Where a robot's forearm tube enters its housing there is a fine crevice that coolant would creep into. Design something to close it.

The tube is 99.9 mm across and enters a 100 mm bore. The housing's end face is flat and 106 mm across. From that face outward, the tube stays cylindrical for 4 mm and then begins to taper. Tube and housing are bolted together and never move against each other. The closure goes onto the tube before the two are joined, and should end flush with the housing's outside.

It sees splash and oily hands, but no load. One per arm makes 300 a year.

Since nothing turns here, the seal needs no lip. A plain flat ring that lies against the housing's end face and grips the tube is enough.

I cut it from 3 mm NBR sheet with a steel-rule die. The section is a rectangle, so a mould would add cost and no function. NBR bears the oil. At 3 mm the ring stays on the tube's 4 mm cylindrical length and does not ride onto the taper.

The bore is 98.8 mm, 1.1 mm under the tube. That is a stretch of about 1%, enough to hold the ring in place and easy to fit by hand. The outside is 104.9 mm, which is its free size. On the tube the 3.05 mm wide section thins by only 0.02 mm, so the ring grows to 106 mm and ends flush with the housing. Cut at 106 mm, it would grow to about 107.1 mm and stand 0.5 mm proud all round.

The part in CadQuery (millimetres):

```python
"""Root ring. Closes the still seam between the forearm's root and its tube."""

import cadquery as cq

SEAM = 3
NOSE_STRETCH = 0.6
RING_GROWTH = 1.1  # the outside grows by so much when the ring is stretched onto the tube

ROOT_D = 106
ROOT_END_D = 100

ring = (
    cq.Workplane("XY")
    .circle((ROOT_D - RING_GROWTH) / 2)
    .circle((ROOT_END_D - 2 * NOSE_STRETCH) / 2)
    .extrude(SEAM)
)

result = ring
```
